- Shows the identity and ratings of an outdoor cleaning machine for its whole life.
- It sits on an upright flange of 2 mm aluminium sheet. The flat area there is 26 mm high and over 140 mm long.
- The flange has four pilot holes for 2.9 mm tapping screws, at the corners of a 46 x 10 mm rectangle. Its long sides run along the flange, and it is centred in the height of the flat area. The screws' heads are 5.5 mm across.
- Sun, rain and wash water, 0 to 50 °C. People carry the machine past their legs, so nothing may catch or cut.
- 60 a year.

A glued label could lift in sun and wash water, so this is a metal plate held by the four screws. It is laser-cut from 1 mm 5052, the same family of metal as the flange, so the two don't corrode each other.

At 54 x 18 mm it reaches 4 mm past the screws' centres on every side. That covers the 5.5 mm heads and leaves 2.3 mm of metal round each 3.4 mm hole. It also leaves 4 mm of flat flange above and below. Between the heads there is a field about 40 mm long for the text. A blank plate wouldn't do its job, and printed text could fade or wear off. So the maker, model, serial number, year, voltage, power and IP rating are laser-engraved there, about 0.1 mm deep, after tumbling and before the plate is fitted. Five lines of 2 mm letters at a pitch of 3 mm take 14 mm of the plate's 18 mm height. The model leaves the text out, because the serial number differs from plate to plate: the text goes to the shop as an engraving file with a list of the numbers.

The corners have a 2 mm radius and the plate is tumbled after cutting, so that it doesn't scratch a leg or a hand.

The model, in CadQuery:

```python
"""Rating plate."""

import cadquery as cq

SIDES = (-1, 1)
CLEAR = {3: 3.4, 4: 4.5, 5: 5.5, 6: 6.6, 8: 8.5}
LABEL_L = 54
LABEL_W = 18
LABEL_T = 1
LABEL_SCREWS = (46, 10)

LABEL_HOLES = [(a * LABEL_SCREWS[0] / 2, b * LABEL_SCREWS[1] / 2) for a in SIDES for b in SIDES]


def make_rating_plate():
    """Its text is laser-engraved after tumbling, and is not drawn"""
    return (
        cq.Workplane("XY")
        .rect(LABEL_L, LABEL_W)
        .pushPoints(LABEL_HOLES)
        .circle(CLEAR[3] / 2)
        .extrude(LABEL_T)
        .edges("|Z and (<X or >X)")
        .fillet(2)
    )


result = make_rating_plate()
```
